- Makes a servo's angle sensor follow the output shaft, up to 100° each way, with no lost motion. The sensor turns almost freely, so the torque is tiny.
- Heights from the sensor's mounting face, upward.
- Sensor shaft: 2 mm across, flatted to 1 mm thick from 0.6 to its tip at 1.8.
- Output blade: 1 mm thick, up to 3 mm wide, tip at 2.6, root at 3.8. At mid-travel it stands square to the sensor's flats.
- The two axes can be slightly out of line; neither shaft should feel it.
- It turns in a fixed bore of 4.5 mm, above the sensor's bush, which ends at 0.5.
- The sensor is pushed in blind from below, with the angles only roughly set.
- 6,000 a year, dry, up to about 90 °C.

Two shafts slightly out of line, driven by flats that stand square to each other, suit an Oldham disc: a slot in each end, at 90°, lets it slide sideways both ways. Acetal slides well on steel, and the disc can be moulded complete.

It is 4 mm across and 3 mm long. Each slot is 1.2 mm deep, and the 0.6 mm web fits the 0.8 mm between the shaft tips with 0.1 mm to spare at each.

A plain slot would need clearance, which the sensor would read as steering error. These slots are 1.1 mm wide, but four small ribs in each narrow them to 0.94, so a 1 mm blade crushes every rib by 0.03 mm and sits without play.

Flared mouths, 0.3 mm wider on each side, catch a blade that is turned a little during blind assembly. The gate lies on a flat 0.4 mm deep, so its vestige can't rub in the bore.

The part in CadQuery (millimetres):

```python
"""Sensor coupler. An Oldham disc: a slot below takes the sensor's blade, and one above, square to it, the output's. It fits either way up. Z = 0 is the disc's lower end, 0.7 above the sensor's mounting face."""

import cadquery as cq

SEAT_PLAY = 0.1
LEAD_IN = 0.3
BLADE_T = 1
BLADE_L = 1.2
COUPLER_D = 4
COUPLER_WEB = 0.6
CRUSH_R, CRUSH_PITCH, CRUSH = 0.2, 1.2, 0.03  # ribs that take the backlash out of the coupler
GATE_FLAT = 0.4  # sinks the coupler's gate, so that its vestige clears the fixed bore
COUPLER_L = 2 * BLADE_L + COUPLER_WEB
FOOT = (True, True, False)


def coupler_slot():
    """A slot along X, open toward -Z, between crush ribs. Its lead-in catches a blade that is turned by up to 13 degrees."""
    half = (BLADE_T + SEAT_PLAY) / 2
    ribs = (
        cq.Workplane("XY")
        .rarray(CRUSH_PITCH, BLADE_T + 2 * (CRUSH_R - CRUSH), 2, 2)
        .circle(CRUSH_R)
        .extrude(BLADE_L)
    )
    lead_in = (
        cq.Workplane("YZ")
        .polyline([(-half - LEAD_IN, 0), (half + LEAD_IN, 0), (0, half + LEAD_IN)])
        .close()
        .extrude(COUPLER_D, both=True)
    )
    return cq.Workplane("XY").rect(2 * COUPLER_D, 2 * half).extrude(BLADE_L).cut(ribs).union(lead_in)


slot = coupler_slot()
upper_slot = (
    slot.rotate((0, 0, 0), (0, 0, 1), 90)
    .rotate((0, 0, 0), (1, 0, 0), 180)
    .translate((0, 0, COUPLER_L))
)
gate = cq.Workplane("XY", origin=(COUPLER_D / 2, 0, 0)).box(2 * GATE_FLAT, COUPLER_D, COUPLER_L, centered=FOOT)

result = (
    cq.Workplane("XY")
    .circle(COUPLER_D / 2)
    .extrude(COUPLER_L)
    .cut(slot)
    .cut(upper_slot)
    .cut(gate)
)
```
